- Carries the lower ball row of a caster's swivel, and so keeps the fork from tilting or dropping off.
- Datum: the mounting face, depths below it, on the swivel axis.
- Mounting plate: flat underside at 14 deep, 25.7 mm across; this part is clamped to it.
- Kingpin: 12 mm shank, with a riveted tail 20 mm across underneath.
- Balls: 21 of 7 mm, centres on radius 24, 19.0 deep.
- The fork's crown turns above; beyond radius 27 its underside comes down to 19.0 deep.
- The tyre passes below, so stay above 35 deep.
- Plate, fork and this part may together be 0.45 mm off in depth, yet the swivel may have 0.5 mm of play at most and must never jam.
- Pull from the balls: up to 4 kN on a sill, on one side.
- The grease must stay in.
- 100,000 a year.

The scatter in depth decides this part. If it were pressed to its final shape, a stack 0.45 mm short would jam the balls. So the groove is pressed 0.6 mm low, and the cup is closed on the balls after riveting, while the fork turns. That takes out the play and rolls the groove in.

The sheet must bend without cracking and still hold a one-sided pull: 4 mm cold-forming S355, blanked, pressed, coined, pierced to 12.2 mm and zinc plated.

The middle is a flat, 20 mm across, that meets the plate and seats the rivet's tail. From there a 40 degree flank runs down to a groove of 3.6 mm radius, for balls of 3.5. The outer wall rises at 80 degrees round the balls. It is trimmed level 0.8 mm under the crown, which is close enough to hold grease and doesn't rub. Its lowest point is 26.5 deep.

The model, in CadQuery:

```python
"""Lower cup. As closed on the balls. Its lip runs just under the crown, and keeps the grease in."""

from math import acos, cos, degrees, radians, sin, tan
import cadquery as cq

SHEET = 3
TERRACE_Z = -5
FLOOR_Z = -11
UPPER_BALL = 8
UPPER_R = 32
LOWER_BALL = 7
LOWER_R = 24
TRACK_EASE = 0.1
BALL_PLAY = 0.03
CUP_T, CUP_SLOPE, CUP_BEND, CUP_LIP_SLOPE, CUP_GAP = 4, 40, 3, 80, 0.8
PIN_HOLE = 12.2
CROWN_SLOPE = 45
UPPER_Z = TERRACE_Z - SHEET - UPPER_BALL / 2 - BALL_PLAY / 2
CROWN_Z = UPPER_Z - UPPER_BALL / 2 - BALL_PLAY / 2
UPPER_BEND, LOWER_BEND = UPPER_BALL / 2 + TRACK_EASE, LOWER_BALL / 2 + TRACK_EASE
CROWN_STEP = (UPPER_R - LOWER_R - (UPPER_BEND + SHEET + LOWER_BEND) * tan(radians(CROWN_SLOPE / 2))) * tan(radians(CROWN_SLOPE))
LOWER_Z = CROWN_Z + CROWN_STEP - SHEET - LOWER_BALL / 2 - BALL_PLAY / 2
CUP_Z = LOWER_Z - LOWER_BALL / 2 - BALL_PLAY / 2
CUP_LIP_Z = CROWN_Z - SHEET - CUP_GAP


def on_bend(centre, bend, slope):
    """The point of a bend (bend < 0: of a trough) where it falls outward at the slope."""
    return centre[0] + bend * sin(radians(slope)), centre[1] + bend * cos(radians(slope))


# Centres of the two bends, with the straight flank tangent to both
top_z = FLOOR_Z - SHEET
top_bend = CUP_BEND + CUP_T
track = (LOWER_R, CUP_Z + LOWER_BEND)
shoulder_z = top_z - top_bend
shoulder_r = LOWER_R - (
    top_bend + LOWER_BEND - (track[1] - shoulder_z) * cos(radians(CUP_SLOPE))
) / sin(radians(CUP_SLOPE))
shoulder = (shoulder_r, shoulder_z)

# The lip ends level, within the track's bend on the inside and on the flank outside
lip_slope = degrees(acos((track[1] - CUP_LIP_Z) / LOWER_BEND))
under_bend = LOWER_BEND + CUP_T
lip_foot = on_bend(track, -under_bend, -CUP_LIP_SLOPE)
lip_r = lip_foot[0] + (CUP_LIP_Z - lip_foot[1]) / tan(radians(CUP_LIP_SLOPE))

result = (
    cq.Workplane("XZ")
    .moveTo(PIN_HOLE / 2, top_z)
    .lineTo(shoulder_r, top_z)
    .threePointArc(on_bend(shoulder, top_bend, CUP_SLOPE / 2), on_bend(shoulder, top_bend, CUP_SLOPE))
    .lineTo(*on_bend(track, -LOWER_BEND, CUP_SLOPE))
    .threePointArc(on_bend(track, -LOWER_BEND, 0), on_bend(track, -LOWER_BEND, -lip_slope))
    .lineTo(lip_r, CUP_LIP_Z)
    .lineTo(*lip_foot)
    .threePointArc(on_bend(track, -under_bend, 0), on_bend(track, -under_bend, CUP_SLOPE))
    .lineTo(*on_bend(shoulder, CUP_BEND, CUP_SLOPE))
    .threePointArc(on_bend(shoulder, CUP_BEND, CUP_SLOPE / 2), on_bend(shoulder, CUP_BEND, 0))
    .lineTo(PIN_HOLE / 2, top_z - CUP_T)
    .close()
    .revolve(360, (0, 0, 0), (0, 1, 0))
)
```
